When the contacts of our 690 V switch part under load, an arc burns between them. Design the plate that draws the arc in, divides it and cools it. Three identical plates are stacked beside every break, which makes 960,000 a year.

Take the end of the moving contact as datum.

- The moving contacts, a pair 8.2 mm wide, travel past the stack. Nothing may come nearer to their ends than 1.5 mm.
- The housing has slots 1.4 mm high, from 1.8 to 11.2 mm behind the datum. They hold the plate at both sides, across a chamber 20.4 mm wide.
- The slots are 2.8 mm apart, and gas must pass between the plates.

The plates carry no steady load, only heat and gas pressure for a few milliseconds. They are dropped in from the side before the housing is closed.

The plate has to attract an arc, so it must be magnetic: DC01 steel, zinc-plated against rust. At 960,000 a year a flat blank from strip is the right form, with no bends.

It measures 9 x 20 x 1.2 mm. That leaves 0.2 mm at each end of the 9.4 mm slot and 0.2 mm in its height, so the plate drops in without force. At a spacing of 2.8 mm, 1.6 mm stays open between plates for the gas.

The edge toward the contacts has a V notch, 12 mm wide and 3.5 mm deep. It is wider than the 8.2 mm pair of contacts. Steel on both sides of the notch pulls the arc toward its root, away from the contact tips. The edge itself stands 2 mm from the moving contacts.

The corners are rounded by 0.8 mm.

The model, in FreeCAD:

```python
"""Splitter. X runs toward the moving contacts, from the plate's far edge, which lies 11 mm behind the datum."""

import FreeCAD as App
import Part
from FreeCAD import Vector

BAR_W = 20
SPLITTER_L = 9
SPLITTER_T = 1.2

outline = Part.makePolygon([
    Vector(0, -BAR_W / 2, 0),
    Vector(SPLITTER_L, -BAR_W / 2, 0),
    Vector(SPLITTER_L, -6, 0),
    Vector(SPLITTER_L - 3.5, 0, 0),
    Vector(SPLITTER_L, 6, 0),
    Vector(SPLITTER_L, BAR_W / 2, 0),
    Vector(0, BAR_W / 2, 0),
    Vector(0, -BAR_W / 2, 0),
])
plate = Part.Face(outline).extrude(Vector(0, 0, SPLITTER_T))

upright = [e for e in plate.Edges if abs(e.CenterOfMass.z - SPLITTER_T / 2) < 0.01]
plate = plate.makeFillet(0.8, upright)

result = plate
Part.show(result)
```
